Turning this shaft tunes a vacuum capacitor by moving a bronze nut 36 mm, at 28.9 pF per millimetre. Allow at most 25 pF a turn, 60 turns and 1.2 N·m. The setting must hold undriven.

Heights are from the lower face of its bearing, a 3201 (12 mm bore, 15.9 mm wide). A KM1 lock nut, M12 × 1 and 4 mm high, sits below it. Above it the dome leaves 26 mm across up to 17.9, then a 15.5 mm hole up to its top at 22.

The nut's body is 14.94 mm across. Its 31 mm thread, cut to suit yours, travels from -74/-43 to -38/-7. Below it is a 14 mm bore.

A 12 mm coupling with a set screw needs 15 mm of shaft above the dome; the limit is +40.

The nut pulls down with 450 N. Stalling at 2 N·m gives up to 3 kN, either way. Greased, 20,000 sweeps, 1,000 a year.

The tuning rate picks the lead. At 0.75 mm a turn gives 21.7 pF and the stroke takes 48 turns; 1 mm gives 28.9 pF, and 0.5 mm needs 72 turns.

M10 leaves the nut about 2.5 mm of wall. With friction of 0.15 the thread needs 450 × 4.76 × 0.2 = 430 N·mm. Its lead angle is only 1.4°, so it holds its setting. The thread is 68 mm long, which covers the nut's 31 mm and the 36 mm stroke.

A 17 mm shoulder hangs the screw on the bearing, and the lock nut takes the reversed load. Below the shoulder no step is larger than the bearing seat, so bearing and lock nut go on from below. The thinnest loaded section, an 8.6 mm relief, sees 3,000 / 58 = 52 MPa in a stall.

A 15 mm collar ends 1 mm above the dome and keeps the coupling off it. Above it stand 17 mm of 11.98 mm shaft, with a flat for the set screw.

Stainless 303 turns and threads cleanly and needs no plating on the thread.

The part in OpenSCAD (millimetres):

```openscad
// Lead screw. The bearing's lower face is z = 0; the screw hangs on it by its shoulder.

$fn = 96;

EDGE = 0.5;
UPPER_RIM = 182;
WELL = 10;
UPPER_FACE = UPPER_RIM - WELL;
HEAD_H = 4;
NUT_Z = UPPER_FACE + HEAD_H;
LEAD_M = 10;
NUT_SEAT = 26;
SHAFT_D = 12;
SHAFT_TOP = 265;
COLLAR_D = 15;
COLLAR_PROUD = 1;
SHAFT_END_D = SHAFT_D - 0.02;  // slips into the coupling
FLAT_DEPTH = 1;  // for the coupling's set screw
FLAT_L = 14;
BEARING_BORE = 12;
BEARING_W = 15.9;
JOURNAL_D = BEARING_BORE + 0.01;
SHOULDER_D = 17;
SHOULDER_H = 1.5;
LOCK_M = 12;
LOCK_NUT_H = 4;
FINE_PITCH = 1;
RELIEF_W = 2;
RELIEF_H = 0.7;
DOME_H = 75;
CROWN = 22;
SEAT_H = DOME_H - CROWN;
BEARING_Z = UPPER_FACE + SEAT_H;
SCREW_UP = SHAFT_TOP - BEARING_Z;
SCREW_DOWN = BEARING_Z - NUT_Z + NUT_SEAT;
LOCK_THREAD_L = LOCK_NUT_H + FINE_PITCH;

// Half section of the screw, from the lower end up.
module section() {
    polygon([
        [0, -SCREW_DOWN],
        // lead thread
        [LEAD_M / 2 - EDGE, -SCREW_DOWN],
        [LEAD_M / 2, -SCREW_DOWN + EDGE],
        [LEAD_M / 2, -LOCK_THREAD_L - RELIEF_W],
        [LEAD_M / 2 - RELIEF_H, -LOCK_THREAD_L - RELIEF_W],
        [LEAD_M / 2 - RELIEF_H, -LOCK_THREAD_L],
        // lock nut's thread
        [LOCK_M / 2 - EDGE, -LOCK_THREAD_L],
        [LOCK_M / 2, -LOCK_THREAD_L + EDGE],
        [LOCK_M / 2, 0],
        [LOCK_M / 2 - RELIEF_H, 0],
        [LOCK_M / 2 - RELIEF_H, RELIEF_W],
        // journal
        [JOURNAL_D / 2, RELIEF_W],
        [JOURNAL_D / 2, BEARING_W],
        // shoulder and collar
        [SHOULDER_D / 2, BEARING_W],
        [SHOULDER_D / 2, BEARING_W + SHOULDER_H],
        [COLLAR_D / 2, BEARING_W + SHOULDER_H],
        [COLLAR_D / 2, CROWN + COLLAR_PROUD],
        // shaft end
        [SHAFT_END_D / 2, CROWN + COLLAR_PROUD],
        [SHAFT_END_D / 2, SCREW_UP - EDGE],
        [SHAFT_END_D / 2 - EDGE, SCREW_UP],
        [0, SCREW_UP]
    ]);
}

difference() {
    rotate_extrude() section();
    translate([0, SHAFT_D / 2, SCREW_UP])
        cube([SHAFT_D, 2 * FLAT_DEPTH, 2 * FLAT_L], center = true);
}
```
